A welding robot carries its wire feeder behind the elbow. This part mounts it.

Datum: the elbow's pad is height 0; x runs forward from the elbow axis, y to the left of the forearm's middle plane.
- Pad threads: M8 at x −138 and −80, y −40 and 14.
- Feeder: 5.9 kg, plastic foot from y −68 to 42, underside at height 29, body above height 59. M8 threads in the foot at height 43: on the right at x −134 and −49, on the left at x −134 and −84.
- The feeder's screws are live; insulating bushes with a 12 mm neck and a 3 mm collar surround them.
- A motor stands to the left of y 46: 22 mm away from x −62 forward, and 11 mm from x −28.
- A 15 mm welding cable arrives from behind; its pull must not reach the feeder's terminal.
- The elbow swings at 210°/s.
- 500 per year.

The feeder is held from both sides and the pad lies below, so a U-shaped channel joins them in one piece. It is laser-cut from 4 mm S235 and folded twice; nothing is welded. Inside it measures 110.5 mm, 0.5 mm more than the feeder's foot. The paint takes up to 0.2 mm and the folds may be 0.3 mm out, so a channel of 110 mm could end up 0.5 mm too narrow and jam the foot as it slides in. The screws draw the walls onto the foot. The walls end at height 58, just under the feeder's body.

Each wall has two 12.3 mm holes for the insulating bushes. On the right they are at x −134 and −49. On the left the front one moves back to −84, where the foot has its thread; farther forward the motor leaves no room to put the screw in.

Four 9 mm holes in the floor meet the pad's threads. The floor runs back to x −262, well behind the feeder's screws. There an M6 thread takes a cable clamp, so the cable pulls on steel and not on the terminal. The bracket is tumbled and painted.

CAD program (CadQuery, mm):

```python
"""Feeder bracket. z counts from the elbow axis, so the pad, the brief's height 0, is at z = 99."""

import math
import cadquery as cq

FEEDER_PAD_TOP = 99
FEEDER_PAD_TAPS = [(x, y) for x in (-138, -80) for y in (-40, 14)]
PAD_CLEAR = 9
BRACKET_X, BRACKET_Y, BRACKET_TOP, BRACKET_T = (-262, -14), (-72.25, 46.25), 157, 4  # 110.5 inside: the foot's 110, and 0.5 for paint and folds
BRACKET_WINDOW = (-212, -165, 120, 145)
WINDOW_R = 4
CUFF_TAP, CUFF_TAP_D = (-226, -28), 6
RIGHT_BOLTS = [(-134, 142), (-49, 142)]
LEFT_BOLTS = [(-134, 142), (-84, 142)]  # the left ones lie behind the roll motor
BUSH_HOLE = 12.3
SLOT_D = 8
BRACKET_SLOTS = [(x - 8, 124) for x, _ in RIGHT_BOLTS]
REACH = 100  # from y = 0 past either wall

(right, left), floor = BRACKET_Y, FEEDER_PAD_TOP
length, width, height = BRACKET_X[1] - BRACKET_X[0], left - right, BRACKET_TOP - floor

# The bent sheet: each inner radius is its thickness
inside = (
    cq.Workplane("XY", origin=(BRACKET_X[0], right + BRACKET_T, floor + BRACKET_T))
    .box(length, width - 2 * BRACKET_T, height - BRACKET_T, centered=False)
    .edges("|X and <Z")
    .fillet(BRACKET_T)
)
bracket = (
    cq.Workplane("XY", origin=(BRACKET_X[0], right, floor))
    .box(length, width, height, centered=False)
    .edges("|X and <Z")
    .fillet(2 * BRACKET_T)
    .cut(inside)
)

# Window and slots through both walls
x0, x1, z0, z1 = BRACKET_WINDOW
window = (
    cq.Workplane("XZ")
    .center((x0 + x1) / 2, (z0 + z1) / 2)
    .rect(x1 - x0, z1 - z0)
    .extrude(REACH, both=True)
    .edges("|Y")
    .fillet(WINDOW_R)
)
slots = (
    cq.Workplane("XZ")
    .pushPoints(BRACKET_SLOTS)
    .slot2D(math.hypot(4, 8) + SLOT_D, SLOT_D, math.degrees(math.atan2(8, 4)))
    .extrude(REACH, both=True)
)
bracket = bracket.cut(window).cut(slots)

# Bush holes, each pattern through its own wall
right_holes = cq.Workplane("XZ").pushPoints(RIGHT_BOLTS).circle(BUSH_HOLE / 2).extrude(REACH)
left_holes = cq.Workplane("XZ").pushPoints(LEFT_BOLTS).circle(BUSH_HOLE / 2).extrude(-REACH)
bracket = bracket.cut(right_holes).cut(left_holes)

# Holes in the floor
floor_plane = cq.Workplane("XY", origin=(0, 0, floor))
pad_holes = floor_plane.pushPoints(FEEDER_PAD_TAPS).circle(PAD_CLEAR / 2).extrude(BRACKET_T)
cuff_hole = floor_plane.pushPoints([CUFF_TAP]).circle(CUFF_TAP_D / 2).extrude(BRACKET_T)
bracket = bracket.cut(pad_holes).cut(cuff_hole)

result = bracket
```
